- This is the larger of two lids that close the body of a solar field rover. It carries a solar panel.
- Datum: the plane of the steel bearers it rests on, at the middle of its straight edge; x across, y away from that edge.
- It must cover the body's flange, 590 wide and reaching y = 687, whose top lies 7.4 below the datum. A soft foam strip fills that gap.
- Rover width limit: 750.
- M5 hold-down screws: (±273, 120) and (±110, 625).
- A mast and its cable hood need the area from x = -116 to 80, up to y = 140.
- Panel: 529 × 232, bonded on top, centred at (0, 475), with a 20 mm lead-out at (100, 475).
- A 22 mm stop button at (-100, 320).
- Sun, rain, 30 K temperature swings.
- 30 needed yearly.

At 30 a year a lid of 610 × 710 mm suits vacuum forming over a simple plug. ASA stands up to sun and rain without paint.

The wall is 4 mm. An 11 mm lip runs round the edge, stiffens the sheet and hangs 7 mm below the bearers' plane, so it hides nearly all of the 7.4 mm foam joint from driving rain. Forming asks for 5° of draft on the lip and a 7 mm top edge radius. The outer end is a 1,000 mm arc with 150 mm corners.

The mast's notch, 196 mm wide and 140 mm deep, is routed afterwards with 6 mm corners. The other holes are drilled in a jig.

Screw holes are 8 mm for M5. Over 546 mm and 30 K the plastic grows about 1.5 mm, or 0.7 mm at each side, and the holes allow 1.5 mm. The lead-out's hole is 22 mm, 1 mm clear all round.

The part in CadQuery (millimetres):

```python
"""Far deck. Its z = 0 is the top face, 4 mm above the brief's datum. The constants count y from the mast's axis, 30 mm in from the straight edge; the finished part counts it from that edge."""

import math
import cadquery as cq

SIDES = (-1, 1)
FAR_Y = 595
MID_POST_Y = (-75, 90)
DECK_T = 4
LONG_SCREW_X = 273
SHORT_SCREW_X = 110
BUTTON_HOLE = 22.5
DECK_LIP, DECK_EDGE_R, DECK_CORNER, DECK_HEEL_R, DECK_DRAFT = 11, 7, 150, 15, 5
DECK_SEAM_Y, DECK_GAP = -31, 2
FAR_DECK = (610, 710, 1000)
NOTCH_X, NOTCH_Y, NOTCH_R = (-116, 80), 110, 6
PANEL_Y = (-156, 445)
PANEL_LEAD_X = 100
PANEL_LEAD_D = 20
DECK_STOP = (-100, 290)  # behind the mast

DECK_Y = DECK_SEAM_Y + DECK_GAP / 2  # the straight edge
DECK_SCREWS = [(s * x, y - DECK_Y) for x, y in [(LONG_SCREW_X, MID_POST_Y[1]), (SHORT_SCREW_X, FAR_Y)] for s in SIDES]


def deck_section(size, z, wall):
    width, length, nose = size
    inset = wall + (z + DECK_LIP) * math.tan(math.radians(DECK_DRAFT))
    half = width / 2 - inset
    side_y = length - nose + math.sqrt((nose - inset) ** 2 - half ** 2)
    return (
        cq.Sketch()
        .segment((-half, inset), (half, inset))
        .segment((half, side_y))
        .arc((0, length - inset), (-half, side_y))
        .close()
        .assemble()
        .vertices(">Y")
        .fillet(DECK_CORNER - inset)
        .reset()
        .vertices("<Y")
        .fillet(DECK_HEEL_R - inset)
        .reset()
        .moved(cq.Location(cq.Vector(0, 0, z)))
    )


def deck_body(size, wall, depth=DECK_LIP):
    return (
        cq.Workplane("XY")
        .placeSketch(*[deck_section(size, z, wall) for z in (-depth, -wall)])
        .loft()
        .faces(">Z")
        .edges()
        .fillet(DECK_EDGE_R - wall)
    )


def deck_notch():
    return (
        cq.Workplane("XY")
        .box(NOTCH_X[1] - NOTCH_X[0], 2 * (NOTCH_Y - DECK_Y), 4 * DECK_LIP)
        .edges("|Z")
        .fillet(NOTCH_R)
        .translate((sum(NOTCH_X) / 2, 0, 0))
    )


deck = deck_body(FAR_DECK, 0).cut(deck_body(FAR_DECK, DECK_T)).cut(deck_notch())

holes = (
    cq.Workplane("XY")
    .pushPoints(DECK_SCREWS)
    .circle(8 / 2)
    .extrude(-DECK_T)
    .pushPoints([(PANEL_LEAD_X, PANEL_Y[1] - DECK_Y)])
    .circle((PANEL_LEAD_D + 2) / 2)
    .extrude(-DECK_T)
    .pushPoints([(DECK_STOP[0], DECK_STOP[1] - DECK_Y)])
    .circle(BUTTON_HOLE / 2)
    .extrude(-DECK_T)
)

result = deck.cut(holes)
```
